- Shields the point of an IV needle by itself as the needle is withdrawn, then leaves with it. Datum: the centre of the clip's rear end; distances run forward.
- Needle: 0.7 across. An oval crimp, 0.84 wide, ends 5.0 mm behind the point and must catch on the clip.
- Hub bore: a bead lies from 0.7 to 1.2 mm, 3.65 across inside. Ahead of it the bore is 3.83, narrowing to 3.55 at 7.1 mm. Behind the bead it widens to the exit.
- A spout, 2.5 across, ends 0.1 mm behind the datum and pushes the clip in.
- The clip stays against 0.2 N of needle drag, holding 1 N or more, and comes out once the crimp pulls.
- Contact with blood and infusion fluid; 20 million pieces a year.

The clip has to be spring, latch and shield at once, so it is one cross-shaped blank of 301 spring strip, 0.1 thick, bent at radii of 0.4.

The rear wall's 0.72 hole passes the needle but not the crimp. Two arms cross the needle, narrowed to 0.6 high waists that pass 0.1 above and below it. Ahead of that, full 1.5 mm heads lie beside the point.

On the needle, the front walls stand at 5.9 and 6.9 mm, so they shut one behind the other. Their lips, turned back 0.6, ride on the needle's sides. The nearer one ends 5.25 mm ahead of the rear wall, so the point, stopped at 5.0, has already passed it.

Two leaves bend forward and out to 4.07 across their corners, and the bore presses them in to 3.83. They sit just ahead of the bead and must give 0.09 a side more to pass it. Their sloped knees let them do so both ways.

The program draws the clip free, as it leaves the bending tools. Bent to the shape that it has on the needle and in the bore, its arms would stay open when the point has passed and leave it bare. So each arm is bent 11° further in, and the leaves stand 5° further out. The arm's extra bend is in its waist, where it flexes most; at the root, 11° would run the short arm's lip into the long arm's head. Each lip then springs in by 0.6 or more, past the needle's centreline 0.35 away, and the leaves press on the bore.

CAD program (CadQuery, mm):

```python
"""Safety clip. Two crossing arms box the needle with their waists and heads, and shut their front walls one behind the other.
Two leaves hold the clip in front of the hub's bead until the crimp pulls.
Drawn free, as it leaves the bending tools: the needle spreads the arms by 11 degrees, and the bore presses the leaves in by 5."""

import math

import cadquery as cq

NEEDLE_D = 0.7
CLIP_T = 0.1
CLIP_R = 0.4
CLIP_HOLE = 0.72
CLIP_W = 1.5
ARMS, ROOT_Y, SHOULDER, HEAD_Y, LIP_L = (6.9, 5.9), 1.85, 3.9, 1.55, 0.6
WINDOW, WAIST_Z = (0.9, 1.25, 3.35), (0.45, 1.05)  # where an arm narrows to pass the needle; spread by it, the waist ends at 3.2
LEAF = [(0, 0), (0, 1.3), (-0.8, 1.3), (-1.45, 1.82), (-2.0, 1.45)]  # hole, root, foot, knee, end, as the bore holds them
ARM_SHUT, LEAF_OUT = 11, 5  # degrees that arms spring in, and leaves out, when free


def swing(points, hinge, degrees):
    """Points turned about a hinge; those ahead of it go toward +y."""
    c, s = math.cos(math.radians(degrees)), math.sin(math.radians(degrees))
    x0, y0 = hinge
    return [(x0 + (x - x0) * c + (y - y0) * s, y0 + (y - y0) * c - (x - x0) * s) for x, y in points]


def arm_path(length):
    """Corners of the middle of the clip's strip: hole, root, waist, shoulder, elbow, lip, end."""
    lip = -(NEEDLE_D + CLIP_T) / 2
    waist = (-SHOULDER * ROOT_Y / (ROOT_Y + HEAD_Y), 0)  # where the arm crosses the needle's axis
    ahead = [(-SHOULDER, -HEAD_Y), (-length, -HEAD_Y), (-length, lip), (LIP_L - length, lip)]  # as the needle spreads them
    return [(0, 0), (0, ROOT_Y), waist, *swing(ahead, waist, ARM_SHUT)]


def arm_edges():
    """An arm's lower and upper edge as (forward, height): its waist passes over the needle, and its head lies beside the point."""
    (start, narrow, end), (low, high), edge = WINDOW, WAIST_Z, CLIP_W / 2
    return [(start, -edge), (narrow, low), (end, low), (end, -edge)], [(start, edge), (narrow, high), (end + 0.15, high), (end + 0.5, edge)]


def make_strip(path, width):
    """A strip bent along the path, which leaves the hole in +y."""
    half, bend = CLIP_T / 2, CLIP_R + CLIP_T / 2
    outline = cq.Workplane("XY").moveTo(-half, 0)
    # up the left side of the path, then back along the other side
    for corners in (path, path[::-1]):
        points = [cq.Vector(x, y, 0) for x, y in corners]
        normals = [cq.Vector(a.y - b.y, b.x - a.x, 0).normalized() for a, b in zip(points, points[1:])]
        for point, n1, n2 in zip(points[1:-1], normals, normals[1:]):
            turn = math.copysign(1, n1.cross(n2).z)  # 1 to the left, -1 to the right
            center = point + (n1 + n2) * (turn * bend / (1 + n1.dot(n2)))
            reach = turn * bend - half
            first = center - n1 * reach
            middle = center - (n1 + n2).normalized() * reach
            last = center - n2 * reach
            outline = outline.lineTo(first.x, first.y).threePointArc((middle.x, middle.y), (last.x, last.y))
        near, far = points[-1] + normals[-1] * half, points[-1] - normals[-1] * half
        outline = outline.lineTo(near.x, near.y).lineTo(far.x, far.y)
    return outline.close().extrude(width / 2, both=True)


def make_clip_arm(length):
    lower, upper = arm_edges()
    side = [(-1, CLIP_W / 2), *upper, (length + 1, CLIP_W / 2), (length + 1, -CLIP_W / 2), *lower[::-1], (-1, -CLIP_W / 2)]
    outline = cq.Workplane("XZ").polyline([(-forward, z) for forward, z in side]).close().extrude(ROOT_Y, both=True)
    return make_strip(arm_path(length), 2 * CLIP_W).intersect(outline)


def make_half(length):
    """An arm with its leaf."""
    leaf_path = LEAF[:2] + swing(LEAF[2:], LEAF[1], LEAF_OUT)
    leaf = make_strip(leaf_path, CLIP_W).rotate((0, 0, 0), (1, 0, 0), 90)
    return make_clip_arm(length).union(leaf)


clip = (
    make_half(ARMS[0])
    .union(make_half(ARMS[1]).rotate((0, 0, 0), (1, 0, 0), 180))
    .cut(cq.Workplane("YZ").circle(CLIP_HOLE / 2).extrude(CLIP_T, both=True))
)

result = clip
```
